- On a drone's folding propeller, two blades swing on upright posts. This part joins the tops of the posts, so that they don't lean outward under the blades' pull.
- Datum: midway between the posts, on their shoulders; z up, in mm.
- Posts at y = ±37. Each has a shoulder at z = 0 and above it a spigot of 9.95 diameter, 2 high, with an M5 thread inside. M5 cap screws, 8.5 across the head, come from above.
- An acetal washer of 22 diameter lies just under this part round each post and must be covered.
- Pull: 3.4 kN per blade at 4,200 rpm, about half of it at this level: 1.7 kN outward at each post.
- Spray, sand, sun.
- 2,400 a year.

The strap is a tie bar, so what counts is metal round the post holes and a close fit on the spigots. It is 22 mm wide with round ends, which covers the washers, and 96 mm long. The plate is 3 mm thick, with a raised band 14 mm wide that adds 1.5 mm along the middle and under the screw heads.

From below, a 10 mm seat 2.1 mm deep takes each spigot with 0.05 mm of play. The extra 0.1 mm of depth lets the strap land on the shoulder and not on the spigot. Pull goes through the seat's wall, and the 5.5 mm hole above only passes the screw.

The weakest section crosses a seat: 87 - 21 - 13 = 53 mm², so 1.7 kN gives 32 MPa. 7075 keeps a wide margin for a load that comes with every flight. Seats below and a band above mean two milling set-ups from flat bar. Tumbling removes the burrs before anodising.

The part in OpenSCAD (millimetres):

```openscad
// Blade strap.

$fn = 96;
eps = 0.01;

CLEAR_5 = 5.5;  // ISO 273 medium clearance hole

HUB_W = 22;
PIVOT_Y = 37;
SPIGOT_D = 10;
SPIGOT_H = 2;
STRAP_T = 3;
STRAP_RIB = [14, 1.5];

STRAP_SEAT = [SPIGOT_D, SPIGOT_H + 0.1];

// A slot with its round ends centred on the pivots.
module pad(width) {
    hull()
        for (y = [-PIVOT_Y, PIVOT_Y])
            translate([0, y])
                circle(d = width);
}

difference() {
    union() {
        linear_extrude(STRAP_T)
            pad(HUB_W);
        linear_extrude(STRAP_T + STRAP_RIB[1])
            pad(STRAP_RIB[0]);
    }
    for (y = [-PIVOT_Y, PIVOT_Y])
        translate([0, y, -eps]) {
            cylinder(d = CLEAR_5, h = 2 * STRAP_T + eps);
            cylinder(d = STRAP_SEAT[0], h = STRAP_SEAT[1] + eps);
        }
}
```
